Eight small covers a year are needed to hold the pivot pins in the gimbal rings of a dish-pointing rig. Each lies on a flat 42 mm from the gimbal's centre, 16 mm wide and 42 mm long, with two M4 threads 11 mm either side of the pin; the pin's head, 14 mm across and 1.5 mm high within 0.02 mm, stands on the flat in the middle and has to be clamped without play against 520 N outward. The ring swings inside a carrier with a bore of 51 mm radius, so cover and fastenings together must stay clear of that.

The head must be gripped, not just covered. A recess 14.1 mm across and 1.46 mm deep is 0.04 mm shallower than the head is high, so the screws load the head first. Recess and head are each held to ±0.02 mm, and at worst they just touch.

The cap is cut by laser from 4 mm S235, then recessed, drilled and countersunk. Taken as a beam on screws 22 mm apart, 520 N gives 2,860 N mm; over the 2.54 mm left above the recess that is at most 166 MPa.

It is 16 × 33 mm. Its top lies at 46 mm from the centre, and with 7 mm corners its ends reach 48.9 mm, 2.1 mm inside the carrier's bore. The screws are countersunk for the same reason: ordinary M4 heads would stand 4 mm proud, reach 52 mm and strike the carrier.

The part in build123d (millimetres):

```python
"""Ring cap."""

from build123d import *

CLEAR = {2.5: 2.9, 3: 3.4, 4: 4.5, 5: 5.5, 6: 6.6, 8: 9}  # ISO 273 medium
SINK_M4 = 9  # for ISO 10642
RING_W = 16
CAP_L, CAP_R, CAP_PITCH = 33, 7, 22
PIN_HEAD_D = 14
PIN_HEAD_T = 1.5
NIP = 0.04
RECESS_D, RECESS_DEPTH = PIN_HEAD_D + 0.1, PIN_HEAD_T - NIP
PLATE_T = 4
CAP_HOLES = [(0, -CAP_PITCH / 2), (0, CAP_PITCH / 2)]
length = RING_W
width = CAP_L
corner = CAP_R
holes = CAP_HOLES

with BuildPart() as plate:
    with BuildSketch():
        RectangleRounded(length, width, corner)
    extrude(amount=PLATE_T)
    with Locations(*[(x, y, PLATE_T) for x, y in holes]):
        CounterSinkHole(CLEAR[4] / 2, SINK_M4 / 2, counter_sink_angle=90)
    Hole(RECESS_D / 2, RECESS_DEPTH)

result = plate.part
```
